Design the cup that holds 500 mL of medium above a filter membrane. The user pours into it and reads the level every 50 mL.

Zero is the top of the polystyrene collar that carries it, a flat ring from 46.6 to 48.2 mm in radius. Inside that ring the collar narrows to 45.2 mm radius at the membrane, whose upper face is 4.17 mm below zero. The membrane's edge is already sealed between radius 43 and 45, and the cup should hold that edge down without cutting it. The joint to the collar must be permanent and tight, with no adhesive.

A loose lid rests on the cup's rim at 67.2 mm. Its locating lugs leave a circle of 55.6 mm radius. Vacuum doesn't reach the cup, so its load is 5 N of liquid plus handling. It is gamma sterilised. 250,000 a year, for single use.

The level must show and the joint can't be glued, so the cup is clear polystyrene, the collar's own material, and is welded on ultrasonically. A ridge 0.4 mm high under its shoulder melts by 0.3 mm. The remaining 0.1 mm gap fills with melt, so the foot, not the shoulder, sets the depth.

That foot reaches down inside the collar and nips the membrane's sealed edge by 0.04 mm. Its corners are rounded to 0.4 mm so that they don't cut. The spigot above it has 0.2 mm of play in the collar's rim and centres the cup.

With only liquid to hold, a 1.3 mm wall will do. The side widens upward in a slight curve, steepest near the top, where it still has about 1.4° of draft inside and 1.7° outside for the injection mould. The marks stand just 0.2 mm proud, so they strip from the cavity. The top mark is 7.6 mm below the rim. With marks alone the user would have to count up to ten of them to read a level, so every second mark is split for its number, 100 to 500. The numbers are 4 mm high and 0.2 mm proud, in straight strokes with sloped edges like the marks, so they strip too. A small flange, 55.4 mm in radius, fits within the lid's lugs.

The part in build123d (millimetres):

```python
"""Cup. The collar's top, the brief's zero, is at z = 36 here."""

from math import sqrt
from build123d import *

ROOT_BLEND = 0.4
SPIGOT_PLAY, DIRECTOR = 0.2, 0.3  # ultrasonic welds: play at the locating lip, and how much of the ridge melts
TICK_LONG, TICK_CREST, NUMBER_GAP, TOP_NUMBER_GAP = 7.5, 0.3, 13, 20
WALL = 1.6
SEAM_R = 48.2
SEAM_Z = 36
MEMBRANE_D = 90
MEMBRANE_T = 0.13
MEMBRANE_Z = 31.7
POCKET_R = (MEMBRANE_D + 0.4) / 2  # filter seat, 0.4 over the disc
CUP_Z, CUP_R, CUP_WALL, FLANGE_R, FLANGE_T = 103.2, 54.3, 1.3, 55.4, 1.4
NIP, WELD_GAP, TOE_R = 0.04, 0.1, 43.4  # the weld sinks until the foot nips the membrane; melt fills the gap that is left
TOE_Z = MEMBRANE_Z + MEMBRANE_T - NIP
CUP_FLANK = (SEAM_R, SEAM_Z + WELD_GAP), (52.4, 70), (CUP_R, CUP_Z - FLANGE_T)  # an arc from seam to flange
CUP_TURN, CUP_TICK_PROUD = 3, 0.2
CUP_TICKS = 39.6, 46.5, 53.2, 59.7, 66, 72.1, 78.1, 84, 89.9, 95.6
NUMBER_H, DIGIT_W, DIGIT_TURN = 4, 2, 4  # height over the crests, width between the uprights' middles, degrees from digit to digit
# Middles of a digit's strokes, in half widths and half heights: bars at top, middle and foot, then the upper and the lower uprights
STROKES = (0, 1), (0, 0), (0, -1), (-1, 0.5), (1, 0.5), (-1, -0.5), (1, -0.5)
DIGITS = {"0": (0, 2, 3, 4, 5, 6), "1": (4, 6), "2": (0, 1, 2, 4, 5), "3": (0, 1, 2, 4, 6), "4": (1, 3, 4, 6), "5": (0, 1, 2, 3, 6)}
LID_R = 115.9 / 2


def section(*corners):
    """A face in the XZ plane through corners (r, z) or (r, z, radius)."""
    with BuildSketch(Plane.XZ) as face:
        Polygon(*[c[:2] for c in corners], align=None)
        for r, z, radius in [c for c in corners if len(c) == 3]:
            fillet(face.vertices().sort_by_distance((r, z, 0))[0], radius)
    return face.sketch


def director(r, z, high=DIRECTOR):
    """Corners of the ridge under a weld face, from the inside out."""
    return (r - high, z), (r, z - high), (r + high, z)


def ticks(flank, levels, proud):
    """Raised graduations on the front of a vessel whose outside is the arc through flank; the hundreds are split for their numbers."""
    wall = Edge.make_three_point_arc(*flank)
    with BuildPart() as marks:
        for z in levels:
            r = wall.arc_center.X + sqrt(wall.radius**2 - (z - wall.arc_center.Y) ** 2)
            revolve(section((r + proud, z - TICK_CREST / 2), (r + proud, z + TICK_CREST / 2), (r - 0.4, z + 1), (r - 0.4, z - 1)), Axis.Z)
        with BuildSketch(Plane.XZ):
            for n, z in enumerate(levels, 1):
                reach = ((TOP_NUMBER_GAP if z == levels[-1] else NUMBER_GAP) + TICK_LONG) / 2
                with Locations(*([(0, z)] if n % 2 else [(-reach, z), (reach, z)])):
                    Rectangle(TICK_LONG, TICK_CREST + 1)
        extrude(amount=LID_R, mode=Mode.INTERSECT)
    return marks.part


def numbers(flank, levels, proud):
    """Raised numbers in the gaps of the hundreds. Each digit lies flat on the wall, and its strokes slope off like the marks."""
    wall = Edge.make_three_point_arc(*flank)
    centre, half, root = wall.arc_center, (NUMBER_H - TICK_CREST) / 2, 0.1  # the strokes are rooted 0.1 deep in the wall
    bars, uprights = [], []
    for n, z in enumerate(levels[1::2], 1):
        r = centre.X + sqrt(wall.radius**2 - (z - centre.Y) ** 2)
        spot = Plane(origin=(0, -r, z), x_dir=(1, 0, 0), z_dir=(0, centre.X - r, z - centre.Y)).location
        for place, digit in enumerate(str(100 * n), -1):
            for x, y in [STROKES[s] for s in DIGITS[digit]]:
                stroke = Rot(0, 0, place * DIGIT_TURN) * spot * Pos(x * DIGIT_W / 2, y * half, (proud - root) / 2)
                (uprights if x else bars).append(stroke)
    slope = 1.4 * (proud + root)
    with BuildPart() as raised:
        for strokes, wide, high in ((bars, DIGIT_W + TICK_CREST, TICK_CREST), (uprights, TICK_CREST, half + TICK_CREST)):
            with Locations(*strokes):
                Wedge(wide + 2 * slope, proud + root, high + 2 * slope, slope, slope, wide + slope, high + slope, rotation=(90, 0, 0))
    return raised.part


seam, belly, neck = CUP_FLANK
spigot, ridge = SEAM_R - WALL - SPIGOT_PLAY, director(SEAM_R - WALL / 2, seam[1], DIRECTOR + WELD_GAP)
inside = [(r - CUP_WALL, z) for r, z in ((SEAM_R + 0.3, SEAM_Z + 1.8), belly, (CUP_R, CUP_Z))]
foot = (TOE_R, TOE_Z), (POCKET_R - SPIGOT_PLAY, TOE_Z)
with BuildPart() as cup:
    with BuildSketch(Plane.XZ) as wall:
        with BuildLine():
            ThreePointArc(*CUP_FLANK)
            Polyline(neck, (FLANGE_R, CUP_Z - FLANGE_T), (FLANGE_R, CUP_Z), inside[2])
            ThreePointArc(*inside)
            # The spigot locates the cup and its rounded foot clamps the membrane's sealed edge; the ridge melts into the collar's rim
            Polyline(inside[0], (spigot - CUP_WALL, SEAM_Z + 0.6), *foot, (spigot, seam[1]), *ridge, seam)
        make_face()
        for corner in (neck, inside[0], inside[2], *foot):
            fillet(wall.vertices().sort_by_distance(corner)[0], ROOT_BLEND)
    revolve(axis=Axis.Z)
    add(ticks(CUP_FLANK, CUP_TICKS, CUP_TICK_PROUD), rotation=(0, 0, CUP_TURN))
    add(numbers(CUP_FLANK, CUP_TICKS, CUP_TICK_PROUD), rotation=(0, 0, CUP_TURN))

result = cup.part
```
